This is the outer housing of a pool robot's head; it floods, stands in the sun, and takes 60 N from a lifting cord through a cap on top. Heights are from the deck's Ø144 edge, places from the head's axis: the deck holds it by four screws at radius 64 on the diagonals, with sockets 0.8 mm deep for Ø7 bosses, and a sealed capsule inside has a Ø120 flange up to 9 mm, with lugs to radius 67, then narrows from 65 × 102 mm to 43 × 88 mm at its top, at 100 mm. Two Ø5.6 electrodes at x = ±12, y = 42, height 94, must meet the pool water; a charging socket with a Ø10.6 nut comes up at y = −41, under a plug whose strap has a Ø3.4 stud at y = −22, and a lamp must show at y = −9. A Ø26 switch lever with a Ø7 shaft turns by 84° at y = 33, height 111.5, and the cap's screws stand at (±10, −19) and (±18.8, 29); 60,000 a year.

A flooded cover needs no seal, only strength and free drainage, so it is a 2.4 mm moulding in UV-stabilised ABS that follows the capsule. Air left inside would float the head: four Ø2.6 vents in the skirt and the holes in the top let it out, and notches in the lower edge let water in and out. The front two of the six pass through the snout, where the wall is thicker, so they sit at (±12.2, −72) and reach at least 0.4 mm into the hollow; 2 mm further out they would stop at least 0.6 mm short of it and let nothing through.

- The electrodes stand behind two pockets at the back, 0.4 mm inside Ø6.2 holes that leave them free. A rib between the pockets lengthens the wet path outside from one to the other after lifting, but not the one behind the wall: along the capsule their heads are still only 18 mm apart, so the controller's limit between wet and dry must be set on a head just lifted and still dripping.
- The lever sits in a round recess, with two dimples 84° apart for its click and a curved slot that ends its turn.
- Four bosses take the cap's screws, at 15 N each. Four more meet the deck.
- Holes in the top clear socket, lamp and cord knot, and one of Ø3.6 takes the strap's stud.

Two side slides free the collar round the top, and a third forms the back with its pockets.

CAD program (FreeCAD, mm):

```python
"""Shell. The head's outer cover. It floods; the capsule inside it stays dry.
Heights here are from the pool's floor: the deck's edge is at z = 143.5."""

import math
import FreeCAD as App
import Part
from FreeCAD import Vector

DRAFT = 1
PILOT = 2.3
BOSS = 7
KINGPIN_D = 7
SKIN = 2.4
SKIN_R = SKIN / 2  # in the inside corners of walls
HEAD_R = 72
SKIRT_Z = 143.5
SKIRT, SKIRT_BLEND = [(HEAD_R, SKIRT_Z, 0), (71.4, 152.8, 2), (45, 168, 0)], 3
TOWER = [
    (140, 70.6, 44, 59, -28, 64, 0, 57, 31, 38, 59, 23, 84.5),
    (150, 70.4, 41, 57, -29, 62.5, 0, 55.5, 31, 37, 58, 22.8, 81),
    (157, 70.1, 31, 50, -30, 58, 0, 51.5, 29, 36, 55, 22.5, 77.5),
    (164, 69.6, 24, 44, -30, 53.5, 0, 48, 28, 35, 51, 22.2, 73.5),
    (175, 68.7, 20, 39.5, -29, 49.5, 1, 45, 26, 34, 46, 21.7, 68.5),
    (192, 66.6, 17.5, 35.5, -28, 45, 3, 41.5, 24, 33, 41, 21, 63),
    (208, 64.2, 15.7, 31.5, -27, 41, 5, 38.5, 22, 31.8, 37, 20.3, 57.5),
    (220, 62, 14.7, 28.5, -27, 38, 6, 36, 21, 30.8, 35, 20.3, 53.5),
    (232, 59.5, 13.5, 25.5, -27, 32.2, 6, 32.2, 21, 30, 33, 22, 49.5),
    (245, 57, 12, 23.5, -27, 30, 6, 30.7, 21, 29.8, 31.5, 24, 45.3),
    (260, 54, 10.5, 22.5, -27, 29, 6, 29.8, 21, 29, 30.5, 24, 42),
]
SHOULDER = [(-75, 212), (-59.5, 223), (-34, 236.5), (0, 247), (31, 253.3), (65, 256.5)]  # (y, z)
COLLAR, COLLAR_Z, COLLAR_TILT = [(21.2, -30, 1), (30, -8, 90), (35.4, 34.5, 8), (16, 49.5, 30)], 242, 9
CREST, CREST_Z, CREST_LEAN = [(8.2, -52, 4), (21.6, -16, 90), (26.2, 35.5, 4)], 259, 4
CREST_TOP = [(-60, 244.8), (-30, 251.5), (0, 255), (40, 257.2)]  # (y, z)
GROOVE, GROOVE_DEPTH = [(19.6, -33, 1), (28, -8, 90), (33, 33, 1.5)], 3.5
SNOUT = [(18, -74.3, 8), (38, -56, 0)]
SKIRT_VENTS, DRAINS = [(59.2, -27.6), (59.2, 27.6)], [(12.2, -72, 0), (65, -30, 65), (12.2, 83, 0)]
SHELL_SCREW_R = 64
CAP_SCREWS = [(10, -19), (18.8, 29)]
CORD_Y = 4
WINDOW_Y = -9
JACK_Y = -41
STRAP_STUD = (-22, 3.4, 3.5)
LEVER_Y, LEVER_Z, LEVER_R, LEVER_SET, LEVER_SWING = 33, 255, 13, 132, 84
ELECTRODE_X, ELECTRODE_Z, ELECTRODE_EYE, POCKET_Y = 12, 237.8, 6.2, 43.5
PANEL = [(58.3, 207), (61.6, 192), (66.3, 175), (70.8, 164), (74.6, 157), (86, 137)]  # (y, z) of the floor of the channel down the back
POCKET = [(1.2, 232.5, 2.5), (16, 232.5, 3), (20.8, 243, 5), (20.8, 251.8, 1), (1.2, 251.8, 1)]  # (x, z, radius)
LEVER_LUG, LEVER_PIP = (7.5, -85, 30), (11, 152)  # (radius, start, sweep) and (radius, angle)
SOCKET_DEPTH = 0.8
JACK_NUT = (10.6, 2)
ANY = -math.inf, math.inf


def tan(degrees):
    return math.tan(math.radians(degrees))


def polar(radius, degrees, about=(0, 0)):
    return about[0] + radius * math.cos(math.radians(degrees)), about[1] + radius * math.sin(math.radians(degrees))


def solve(f, low, high):
    """The place between low and high where f changes its sign."""
    rising = f(high) > 0
    for _ in range(60):
        half = (low + high) / 2
        if (f(half) > 0) == rising:
            high = half
        else:
            low = half
    return low


def both(half):
    """A whole plan, or a list of places, from its half at +x."""
    return [*half, *((-p[0], *p[1:]) for p in reversed(half) if p[0])]


def oblong(length, width, radius=0, at=(0, 0)):
    return [(at[0] + i * length / 2, at[1] + j * width / 2, radius) for i, j in ((1, -1), (1, 1), (-1, 1), (-1, -1))]


def inset(plan, by):
    """The plan with its sides moved inward; by is one distance, or one for the side that ends at each corner."""
    by = by if isinstance(by, list) else [by] * len(plan)
    out = []
    for k, (x, y, radius) in enumerate(plan):
        before, after, p, q = plan[k - 1], plan[(k + 1) % len(plan)], by[k], by[(k + 1) % len(plan)]
        a, b = Vector(before[1] - y, x - before[0], 0).normalize(), Vector(y - after[1], after[0] - x, 0).normalize()
        turn = a.x * b.y - a.y * b.x
        shift = ((p * b.y - q * a.y) / turn, (q * a.x - p * b.x) / turn) if abs(turn) > 1e-6 else (p * a.x, p * a.y)
        out.append((x + shift[0], y + shift[1], radius and max(radius - math.copysign(min(p, q, key=abs), turn * (p + q)), 0.6)))
    return out


def rounded(before, corner, after, radius):
    """Start, middle and end of the arc that rounds a corner."""
    a, b = (before - corner).normalize(), (after - corner).normalize()
    half = a.getAngle(b) / 2
    reach = radius / math.tan(half)
    return [corner + a * reach, corner + (a + b).normalize() * (radius / math.sin(half) - radius), corner + b * reach]


def sketch(plan, plane):
    """A closed wire from corners (u, v) or (u, v, radius)."""
    points, runs = [plane.multVec(Vector(p[0], p[1], 0)) for p in plan], []
    for k, corner in enumerate(points):
        radius = plan[k][2] if len(plan[k]) > 2 else 0
        runs.append(rounded(points[k - 1], corner, points[(k + 1) % len(points)], radius) if radius else [corner])
    edges = []
    for run, following in zip(runs, runs[1:] + runs[:1]):
        if len(run) > 1:
            edges.append(Part.Arc(*run).toShape())
        edges.append(Part.makeLine(run[-1], following[0]))
    return Part.Wire(edges)


def level(z):
    return App.Placement(Vector(0, 0, z), App.Rotation())


def upright(y, lean=0):
    """The plane of x and z at y; lean tips its top toward -y."""
    return App.Placement(Vector(0, y, 0), App.Rotation(Vector(1, 0, 0), 90 + lean))


def drafted(plan, z0, z1, draft=DRAFT):
    """The plan at z0, drawn to z1 and narrowing on the way."""
    by = abs(z1 - z0) * tan(draft)
    return Part.makeLoft([sketch(plan, level(z0)), sketch(inset(plan, by), level(z1))], True, True)


def pegs(places, d, z0, z1, draft=DRAFT):
    """Round bosses, pins or holes: d across at z0, narrowing toward z1."""
    (low, r_low), (high, r_high) = sorted([(z0, d / 2), (z1, d / 2 - abs(z1 - z0) * tan(draft))])
    if draft:
        return [Part.makeCone(r_low, r_high, high - low, Vector(p[0], p[1], low)) for p in places]
    return [Part.makeCylinder(d / 2, high - low, Vector(p[0], p[1], low)) for p in places]


def turned(profile):
    """A profile of (radius, z) revolved about the upright axis."""
    return Part.Face(sketch(profile, upright(0))).revolve(Vector(0, 0, 0), Vector(0, 0, 1), 360)


def across(profile, x0, x1):
    """A profile of (y, z) extruded from x0 to x1."""
    plane = App.Placement(Vector(x0, 0, 0), App.Rotation(Vector(1, 1, 1), 120))
    return Part.Face(sketch(profile, plane)).extrude(Vector(x1 - x0, 0, 0))


def along(profile, y0, y1):
    """A profile of (x, z) extruded from y0 to y1."""
    return Part.Face(sketch(profile, upright(y0))).extrude(Vector(0, y1 - y0, 0))


def ridge(line, drop=0):
    """A smooth curve through (y, z) points, lowered by drop."""
    curve = Part.BSplineCurve()
    curve.interpolate([Vector(0, y, z - drop) for y, z in line])
    return curve


def height(line, y):
    curve = ridge(line)
    return curve.value(solve(lambda u: curve.value(u).y - y, curve.FirstParameter, curve.LastParameter)).z


def over(line, drop=0):
    """All that lies above a ridge, from side to side."""
    curve = ridge(line, drop)
    a, b, up = curve.value(curve.FirstParameter), curve.value(curve.LastParameter), Vector(0, 0, 150)
    face = Part.Face(Part.Wire([curve.toShape(), *Part.makePolygon([b, b + up, a + up, a]).Edges]))
    return face.translated(Vector(-150, 0, 0)).extrude(Vector(300, 0, 0))


def arc_slot(about, radius, start, sweep, width, z0, z1):
    """A curved slot or lug with round ends."""
    end, r = start + sweep, width / 2
    outer = [polar(radius + r, start + sweep * k / 2, about) for k in range(3)]
    inner = [polar(radius - r, end - sweep * k / 2, about) for k in range(3)]
    runs = [
        outer,
        [outer[2], polar(r, end + 90, polar(radius, end, about)), inner[0]],
        inner,
        [inner[2], polar(r, start - 90, polar(radius, start, about)), outer[0]],
    ]
    wire = Part.Wire([Part.Arc(*(Vector(x, y, z0) for x, y in run)).toShape() for run in runs])
    return Part.Face(wire).extrude(Vector(0, 0, z1 - z0))


def ring(radius, count, start=0):
    return [polar(radius, start + 360 * k / count) for k in range(count)]


def middle(edge):
    return edge.valueAt(edge.getParameterByLength(edge.Length / 2))


def top(part):
    return max(part.Faces, key=lambda f: f.CenterOfMass.z)


def corners(part, x=ANY, y=ANY, z=ANY):
    """The outside edges along the rim whose middles lie between these limits, at either side of x = 0."""
    found = []
    for edge in part.Edges:
        p = middle(edge)
        if all(low - 0.01 < v < high + 0.01 for v, (low, high) in zip((abs(p.x), p.y, p.z), (x, y, z))):
            # Just outward of the rim and below it there is no material
            beside = p + Vector(p.x, p.y, 0).normalize() * 0.3 - Vector(0, 0, 0.3)
            if not part.isInside(beside, 1e-6, True):
                found.append(edge)
    return found


SHELL_SCREWS = ring(SHELL_SCREW_R, 4, 45)
ELECTRODES = (-ELECTRODE_X, ELECTRODE_X)


def tower_section(p, radius):
    """The wire through the 13 points of a plan, with its nose's and its back's corners rounded."""
    nose, right, left = Part.Arc(p[-1], p[0], p[1]).toShape().Curve, Part.BSplineCurve(), Part.BSplineCurve()
    right.interpolate(p[1:6])
    left.interpolate(p[8:])
    first, last = right.FirstParameter, right.LastParameter
    hub = nose.Center

    def centre(u):
        point, way = right.getD1(u)
        return point + Vector(-way.y, way.x, 0).normalize() * radius

    # The corner between the nose's arc and the side
    u = solve(lambda v: (centre(v) - hub).Length - nose.Radius + radius, first, first + (last - first) / 4)
    c, end = centre(u), right.value(u)
    start = hub + (c - hub).normalize() * nose.Radius
    corner = [start, c + (start + end - c * 2).normalize() * radius, end]
    mirrored = [Vector(-v.x, v.y, v.z) for v in reversed(corner)]
    back = [rounded(p[i - 1], p[i], p[i + 1], radius) for i in (6, 7)]
    return Part.Wire([
        Part.Arc(mirrored[2], p[0], corner[0]).toShape(),
        Part.Arc(*corner).toShape(),
        right.toShape(u, last),
        Part.makeLine(p[5], back[0][0]),
        Part.Arc(*back[0]).toShape(),
        Part.makeLine(back[0][2], back[1][0]),
        Part.Arc(*back[1]).toShape(),
        Part.makeLine(back[1][2], p[8]),
        left.toShape(left.FirstParameter, left.LastParameter - (u - first)),
        Part.Arc(*mirrored).toShape(),
    ])


def tower_sections(t):
    plans = []
    for z, r, nose, *rest in TOWER:
        plans.append(both([(0, -r, 0), (nose, -math.sqrt(r * r - nose * nose), 0), *((x, y, 0) for x, y in zip(rest[::2], rest[1::2]))]))
    for k, plan in enumerate(plans):
        below, above = max(k - 1, 0), min(k + 1, len(plans) - 1)
        by = []
        for i in range(len(plan)):
            normal = Vector(plan[i - 1][1] - plan[i][1], plan[i][0] - plan[i - 1][0], 0).normalize()
            shift = sum(normal.dot(Vector(*plans[above][j]) - Vector(*plans[below][j])) for j in (i - 1, i)) / 2
            by.append(t * math.hypot(1, shift / (TOWER[above][0] - TOWER[below][0])))
        p = [Vector(x, y, TOWER[k][0]) for x, y, _ in inset(plan, [(a + b + 2 * c) / 4 for a, b, c in zip(by[-1:] + by[:-1], by[1:] + by[:1], by)])]
        yield tower_section(p, 3 - t / 2)


def tower(t):
    return Part.makeLoft(list(tower_sections(t)), True, False, False, 8)


def head_form(t):
    """The head's shell as one solid, t under the skin."""
    body = tower(t).cut(over(SHOULDER, t * 1.08))
    if not t:
        body = body.makeFillet(1.3, top(body).Edges)
        collar = Part.makeLoft([sketch(inset(both(COLLAR), by), collar_plane(rise)) for by, rise in ((6.5, -1.2), (0, 0), (0.6, 14))], True, True)
        body = body.fuse(collar.cut(over(SHOULDER, -0.3)))
    groove = drafted(inset(both(GROOVE), -t), 225, 258, -DRAFT)
    groove = groove.common(over(SHOULDER, GROOVE_DEPTH + t))
    groove = groove.cut(drafted(oblong(42, 20, 0, (0, GROOVE[-1][1])), 225, 258, 0))
    body = body.cut(groove)
    crest = drafted(inset(both(CREST), t), CREST_Z, 215, -CREST_LEAN).cut(over(CREST_TOP, t))
    body = body.fuse(crest.makeFillet(SKIN_R, top(crest).Edges))
    body = body.fuse(turned(inset([(0, SKIRT_Z - 5, 0), (HEAD_R + 0.3, SKIRT_Z - 5, 0), *SKIRT[1:], (0, SKIRT[-1][1], 0)], [0, 0, t, t, 0])))
    if not t:
        # Where the tower rises from the skirt
        seam = [e for e in body.Edges if isinstance(e.Curve, Part.BSplineCurve) and SKIRT[1][1] - 0.8 < middle(e).z < SKIRT[-1][1]]
        body = body.makeFillet(SKIRT_BLEND, seam)
    body = body.cut(Part.makeBox(200, 200, 20, Vector(-100, -100, SKIRT_Z - bool(t) - 20)))
    if t == SKIN:
        # The inside corners under the gutter and under the nose's shoulder
        for x, y, z in (((25, 30), (-10, 34), (235, 249)), (ANY, (-65, JACK_Y), (215, 230))):
            body = body.makeFillet(SKIN_R, corners(body, x, y, z))
    return body


def collar_plane(rise=0):
    return App.Placement(Vector(0, 0, COLLAR_Z + rise), App.Rotation(Vector(1, 0, 0), COLLAR_TILT))


def pocket_wall(t):
    """The room of the electrodes' pockets, grown by t, to take out of the shell's hollow."""
    (x0, z0, _), (x1, z1, _) = POCKET[1:3]
    outline = both([(x0 + t * 0.7, z0 - t), (3 * x1 - 2 * x0 + t, 3 * z1 - 2 * z0)])
    return Part.makeLoft([sketch(outline, upright(y, lean)) for y, lean in ((POCKET_Y - t + z0 * tan(DRAFT), DRAFT), (70, 0))], True, True)


def back_panel(t):
    """The channel down the back, grown by t."""
    channel = along(both([(11.5 + t, 149 - t, 3), (13 + t / 2, 212, 0)]), 50, 90)
    return channel.common(over([(y - t * 1.08, z) for y, z in PANEL]))


def back_drain():
    return along(oblong(10, 3.4, 1.6, (0, 155.5)), 70, 90)


def shell_drains():
    """Notches in the skirt's edge."""
    notches = []
    for x, y, turn in both(DRAINS):
        place = App.Placement(Vector(x, y, SKIRT_Z), App.Rotation(Vector(0, 0, 1), math.copysign(turn, x)))
        notches.append(Part.makeBox(5, 9, 3.6, Vector(-2.5, -4.5, -1.8)).transformed(place.toMatrix()))
    return notches


def electrode_channels():
    # Inside the shell; the heads of the electrodes' screws slide up them
    return [drafted(oblong(ELECTRODE_EYE + 1.6, 4, 0, (x, POCKET_Y - 3.1)), POCKET[0][1] - SKIN - 1, ELECTRODE_Z + 4, 0.6) for x in ELECTRODES]


shell = head_form(0)
shell = shell.fuse(pegs([(0, LEVER_Y)], 2 * LEVER_R + 3, LEVER_Z, LEVER_Z - SKIN, 0)[0])
# The snout
shell = shell.fuse(Part.makeLoft([sketch(inset(both(SNOUT), by), level(z)) for by, z in ((0, SKIRT_Z), (0.1, 147), (5, 150.5))], True, True))
shell = shell.cut(back_panel(0))

hollow = head_form(SKIN)
hollow = hollow.cut(pocket_wall(SKIN))
hollow = hollow.cut(back_panel(SKIN))
# Bosses, the lever's seat and the wall behind the notch
solid = pegs(SHELL_SCREWS, BOSS, SKIRT_Z, 165, -DRAFT)
for x, y in both(CAP_SCREWS):
    solid += pegs([(x, y)], BOSS - 0.3, height(CREST_TOP, y) - 7.6, CREST_Z, -DRAFT)
solid += pegs([(0, LEVER_Y)], 2 * LEVER_R + 3, CREST_Z, LEVER_Z - SKIN, 0)
solid.append(drafted(oblong(9, 9, 0, (0, -58.5)), 228, 213.5))
hollow = hollow.cut(solid)
shell = shell.cut(hollow)
shell = shell.fuse(pegs(SHELL_SCREWS, BOSS, SKIRT_Z, SKIRT_Z - SOCKET_DEPTH, 0))

cuts = pegs(SHELL_SCREWS, PILOT, SKIRT_Z - SOCKET_DEPTH, SKIRT_Z + 9, 0.5)
cuts += pegs(both(CAP_SCREWS), PILOT, 258, 244, 0.2)
cuts += pegs(both(SKIRT_VENTS), 2.6, 162, 148, 0)
cuts += shell_drains()
# Pockets with holes that leave the electrodes' screws free, and the drain under them
for s in (1, -1):
    cuts.append(Part.makeLoft([sketch([(s * x, z, r) for x, z, r in inset(POCKET, by)], upright(POCKET_Y + y)) for by, y in ((1.8, 0), (0, 6), (0, 12))], True, True))
    cuts.append(Part.makeCylinder(ELECTRODE_EYE / 2, 8, Vector(s * ELECTRODE_X, POCKET_Y - 4, ELECTRODE_Z), Vector(0, 1, 0)))
cuts += electrode_channels()
cuts.append(back_drain())
# The notch in the nose and two grooves for a fingernail under the plug
notch = along(both([(2.4, 215.5, 2), (2.9, 227, 0)]), -67, -55)
cuts.append(notch.common(across([(-67, 215), (-60, 215), (-55.5, 227), (-67, 227)], -4, 4)))
for x in (-2.4, 2.4):
    cuts.append(drafted(oblong(2, 3, 0.6, (x, -53.4)), 248, 242.5, 2))
# Socket, the strap's stud, lamps, cord's knot and switch lever
for y, d in ((JACK_Y, JACK_NUT[0] + 0.6), (STRAP_STUD[0], STRAP_STUD[1] + 0.2), (WINDOW_Y, 4), (CORD_Y, 9)):
    cuts += pegs([(0, y)], d, 258, 244.5, 0)
cuts.append(drafted(oblong(30, 12, 3, (0, LEVER_Y)), 245, LEVER_Z - SKIN))
cuts += pegs([(0, LEVER_Y)], KINGPIN_D + 0.3, LEVER_Z + 1, LEVER_Z - 3, 0)
cuts += pegs([(0, LEVER_Y)], 2 * LEVER_R + 1.2, LEVER_Z, 260, -DRAFT)
cuts.append(arc_slot((0, LEVER_Y), LEVER_LUG[0], LEVER_SET + LEVER_LUG[1] - LEVER_SWING, LEVER_LUG[2] + LEVER_SWING, 3.3, LEVER_Z - 1.4, LEVER_Z))
cuts += pegs([polar(LEVER_PIP[0], LEVER_SET + LEVER_PIP[1] - a, (0, LEVER_Y)) for a in (0, LEVER_SWING)], 1.9, LEVER_Z, LEVER_Z - 0.8, 45)
shell = shell.cut(cuts)

result = shell.removeSplitter()
Part.show(result)
```
